Technicians take an optical plug out of a crowded switch by pulling this part with one finger.

- Datum: x rearwards from the axis of two holes, y from the plug's middle, z from the hole axis, in mm.
- It grips the two steel ears of a release slider. They are 0.4 thick, 3.7 high, centred on y ±8.1, with 2.0 holes at x 0 and ends bent outwards behind x 2.4.
- The ears come out of the plug's housing, whose rear face is at x -2.3. This part stays behind that face.
- It moves 2.4 rearwards, pulled with up to 30 N.
- Between the ears lies a cable boot: 11 wide and 8 high to x 13.7, then a round taper from 7.6 to 4.8 diameter, ending at x 43.2. Resting lightly on the taper is allowed.
- Neighbouring plugs sit at 19 pitch, each with the same part.
- Ends before x 55 and stays below z 5.5.
- Handled often, 0 to 70 °C.
- 200,000 a year.

The pull must pass from a soft grip into thin steel without an assembly step, so the tab is injection moulded straight onto the slider's ears. Hard TPU, 64 Shore D, is stiff enough to push back and kind to fingers.

A 2.0 mm stud runs through each hole and ends in a head 3.1 mm across. With 15 N a side the stud sees 15 / 3.14 = 4.8 MPa in shear. The ears' bent ends are buried in the plastic and share the load. The heads reach in to y 6.3, which leaves 0.8 mm beside the boot.

The two arms are 18.7 mm apart over their outsides, so neighbours at 19 mm pitch keep 0.3 mm between them. The arms rise beside the boot's block and join behind it in a ring over the taper. Its opening, 13 x 11.2 mm, takes a fingertip, and it ends at x 44. Edges are rounded to 0.3 mm.

CAD program (CadQuery, mm):

```python
"""Pull tab."""

import math
import cadquery as cq

WIDTH, HEIGHT = 18.35, 8.5
HALF = WIDTH / 2
OUT = HALF + 1
SHEET, BEND_R = 0.4, 0.4
ARM_H = 3.7
HOOK_L, HOOK_ANGLE = 0.75, 60  # a hook inside the tab shares the pull with the stud
EAR_Y = 8.1
EAR = (54.4, 69.2)
STUD_X, STUD_D, STUD_HEAD_D, STUD_HEAD_L = 66.8, 2.0, 3.1, 1.6
TAB_Y, TAB_END, TAB_R, TAB_EDGE_R = 9.35, 44.0, 6.5, 0.3
RING_X, RING_Y, BAR_R = 27.0, 8.9, 18.0
EYE_X, EYE_L, EYE_W = 35.3, 11.2, 13.0
TAB_SIDE = [(-1.8, -2.4, 2.4), (5.5, -2.4, 2.6), (12.5, 2.0, 4.0), (30.0, 3.3, 4.7),
            (36.5, 1.9, 3.3), (TAB_END + 0.5, 3.0, 4.4)]  # x, underside, top


def both_sides(half):
    """A closed outline from its half on +y."""
    return [*((x, -y) for x, y in half), *reversed(half)]


def make_slider():
    """The ears of the slider, with their hooks and stud holes."""
    angle, t = math.radians(HOOK_ANGLE), SHEET / 2
    start, bend = EAR[0] - STUD_X, EAR[1] - STUD_X
    miter = t * math.tan(angle / 2)
    end_x, end_y = bend + HOOK_L / math.tan(angle), EAR_Y + HOOK_L
    dx, dy = t * math.sin(angle), t * math.cos(angle)
    outer, inner = (bend + miter, EAR_Y - t), (bend - miter, EAR_Y + t)
    stud_hole = cq.Workplane("XZ", origin=(0, OUT, 0)).circle(STUD_D / 2).extrude(2 * OUT)
    return (
        cq.Workplane("XY", origin=(0, 0, -ARM_H / 2))
        .polyline([(start, EAR_Y - t), outer, (end_x + dx, end_y - dy),
                   (end_x - dx, end_y + dy), inner, (start, EAR_Y + t)])
        .close()
        .extrude(ARM_H)
        .edges("|Z").edges(cq.selectors.NearestToPointSelector((*outer, 0)))
        .fillet(BEND_R + SHEET)
        .edges("|Z").edges(cq.selectors.NearestToPointSelector((*inner, 0)))
        .fillet(BEND_R)
        .cut(stud_hole)
        .mirror("XZ", union=True)
    )


slider, start = make_slider(), TAB_SIDE[0][0] - 1

plan = (
    cq.Workplane("XY", origin=(0, 0, -HEIGHT))
    .polyline(both_sides([(start, TAB_Y), (RING_X + 1, RING_Y + 0.4), (RING_X + 5, RING_Y - 0.4),
                          (TAB_END, RING_Y + 0.3)]))
    .close()
    .extrude(2 * HEIGHT)
    .edges("|Z").edges("not <X")
    .fillet(TAB_R)
)
bar = (
    cq.Workplane("XY", origin=(0, 0, -HEIGHT))
    .moveTo(RING_X + BAR_R, 0)
    .circle(BAR_R)
    .extrude(2 * HEIGHT)
)
gap = (
    cq.Workplane("XY", origin=(0, 0, -HEIGHT))
    .polyline(both_sides([(start, EAR_Y), (RING_X + 3, EAR_Y - 0.2)]))
    .close()
    .extrude(2 * HEIGHT)
    .cut(bar)
    .edges("|Z").edges(">X")
    .fillet(2.2)
)
eye = (
    cq.Workplane("XY", origin=(EYE_X, 0, -HEIGHT))
    .rect(EYE_L, EYE_W)
    .extrude(2 * HEIGHT)
    .edges("|Z")
    .fillet(EYE_L / 2 - 0.3)
)
side = (
    cq.Workplane("XZ", origin=(0, OUT, 0))
    .polyline([*((x, low) for x, low, _ in TAB_SIDE), *((x, top) for x, _, top in reversed(TAB_SIDE))])
    .close()
    .extrude(2 * OUT)
    .edges("|Y").edges("not (<X or >X)")
    .fillet(8)
    .edges("|Y").edges("<X")
    .fillet(2)
)
tab = (
    plan.cut(gap).cut(eye).intersect(side)
    .faces()
    .filter(lambda face: abs(face.normalAt().z) < 0.01 and face.Center().x > start + 2)
    .edges("(not |Z) or <X")
    .fillet(TAB_EDGE_R)
)

# a stud runs through each ear of the slider and ends in a head
heads = (
    cq.Workplane("XZ", origin=(0, EAR_Y, 0))
    .circle(STUD_HEAD_D / 2)
    .extrude(STUD_HEAD_L + SHEET / 2)
    .faces("<Y").edges()
    .fillet(0.5)
    .mirror("XZ", union=True)
)

result = tab.union(heads).cut(slider)
```
